The petrol tank bay of a 25 kg unmanned aircraft needs its left side and left half of the belly closed, with a hot muffler that rises to about 9 mm below the rear end. Measured x aft from the front rotors, y left from the centreline and z up from the ground, it meets the nose's edge at x 495 and is held on a bulkhead rim that ends at x 500.9 (corners at y 30.5, z 139.6 and y 72.6, z 175, rounded to 12 mm); it surrounds a removable firewall at x 864 to 870 (corners y 27.5, z 147.3 and y 69.7, z 182.6, rounded over 4 mm each way), rises to the wing's underside at z 314, touches a lid's edge at z 298 to 301, and meets the right half over a 9.5 mm wide keel bar. It carries up to 145 N of shear at 3.8 g, must let spilt petrol out, and 40 are needed a year.

Petrol and heat decide the material: polycarbonate would craze, so this is 5052-H32 sheet, which also bends well. At 0.61 mm the side wall, 131 mm high at its rear end, sees 145/(0.61 × 131) = 1.8 MPa of shear, and the shell weighs about 130 g.

The section needs only two bends, at belly and chine, each 1.5 mm inside radius, so laser and press brake make it without a forming tool. The flat pattern tapers, as the firewall is narrower than the bulkhead.

The shell runs from x 495.5 to 869.5. That laps the bulkhead by 5.4 mm for bonding and covers most of the firewall's edge, which stays free to slide out. At the bulkhead's rounder corners the glue has to fill up to 1.4 mm. The top stops 0.5 mm under the wing.

Two 5 mm drains lie at y 20, clear of the keel bar. The front one is at x 505, just behind the bulkhead, at the belly's lower end. As a bare hole it would be a fire hazard in flight: it lies 350 mm straight ahead of the muffler, which reaches 42 mm to either side, so a 4.76 × 0.9 mm aluminium tube is bonded in it, flush inside, and led down and outboard to y 90. The sheet's edge alone would hold it by only π × 4.76 × 0.61 = 9 mm² of glue, so a collar of 3 mm aluminium, 12 mm across, is bonded round it and to the belly's underside. The belly rises aft by only 1.2°, and with the nose higher than that petrol runs to the firewall, whose edge therefore gets a bead of petrol-proof sealant that peels off. With the front drain alone, petrol couldn't get out there and would stand above the muffler, so the rear drain is at x 840, with the same tube and collar; with the nose 5° up it leaves about 2 mm of petrol against the sealed edge. Its tube also leans forward, as the muffler begins 18 mm behind it. The collars reach y 26, and the belly is flat to y 27 there. Tubes and collars, with about 90 mm of tube to each drain, add about 7 g. The keel bar keeps the petrol of the two halves apart, so the right half's designer is asked for the same drains, tubes and collars. The open edges at ends and top are rounded to 0.2 mm.

The part in CadQuery (millimetres):

```python
"""Left body shell. Here y runs to the right, so the shell lies at negative y."""

import math
import cadquery as cq

Z = cq.Vector(0, 0, 1)
SEAM = 0.18
BUTT = 0.5
WING_Z = 314
BODY_ROWS = [(495, 74, 31, 138, 174, 314, 354), (870, 71, 28, 146, 182, 314, 354)]
SEAM_X = BODY_ROWS[0][0]
BODY_END = BODY_ROWS[1][0]
SHELL = 1.2
RIDGE = 1.5
BODY_T, BODY_R = 0.61, 1.5  # the sheet round the tank, which neither petrol nor the muffler harms
EDGE_BREAK = 0.2  # brushed on to the open cut edges
DRAIN_X = (505, 840)  # a tube with a collar is bonded in each, and leads petrol outboard of the muffler
DRAIN_Y = 20  # keeps the collars, 12 across, on the belly's flat
DRAIN_D = 5
CRANK_Z = 247


def between(rows, x):
    """The row at x, on straight lines between the two rows."""
    a, b = rows
    t = (x - a[0]) / (b[0] - a[0])
    return [u + t * (v - u) for u, v in zip(a, b)]


def corners(row, inset=0):
    """The keel, flat and chine corners of a row's octagon."""
    _, wide, flat, belly, low, high, _ = row
    points = [cq.Vector(*p) for p in ((0, belly - RIDGE * flat / 30), (flat, belly), (wide, low), (wide, high))]
    inward = [Z.cross(b - a).normalized() for a, b in zip(points, points[1:])]
    moves = [cq.Vector(0, 1 / inward[0].y, 0), *((m + n) * (1 / (1 + m.dot(n))) for m, n in zip(inward, inward[1:]))]
    return [(p + move * inset).toTuple()[:2] for p, move in zip(points, moves)]


def body_line(x, inset=SHELL):
    """The inside of a body shell, from its keel to its top."""
    keel, flat, chine = corners(between(BODY_ROWS, x), inset)
    return [(SEAM / 2, keel[1]), flat, chine, (chine[0], WING_Z - BUTT)]


def body_section(x):
    inner, outer = body_line(x), body_line(x, SHELL - BODY_T)
    outline = [cq.Vector(x, y, z) for y, z in [*outer, *inner[::-1]]]
    section = cq.Face.makeFromWires(cq.Wire.makePolygon(outline, close=True))
    for line, r in ((inner, BODY_R), (outer, BODY_R + BODY_T)):
        bends = [v for v in section.Vertices() if any(math.dist(v.toTuple()[1:], bend) < 0.01 for bend in line[1:3])]
        section = section.fillet2D(r, bends)
    return section.outerWire()


BODY_ENDS = SEAM_X + BUTT, BODY_END - BUTT


def body_shell():
    shell = cq.Workplane(obj=cq.Solid.makeLoft([body_section(x) for x in BODY_ENDS], True))
    # ends and top; the keel is a bonded seam
    shell = (
        shell.faces("<X or >X or >Z")
        .edges()
        .filter(lambda e: e.Length() > BODY_T + EDGE_BREAK)
        .fillet(EDGE_BREAK)
    )
    drains = cq.Workplane("XY").pushPoints([(x, DRAIN_Y) for x in DRAIN_X]).circle(DRAIN_D / 2).extrude(CRANK_Z)
    return shell.cut(drains)


result = body_shell().mirror("XZ")
```
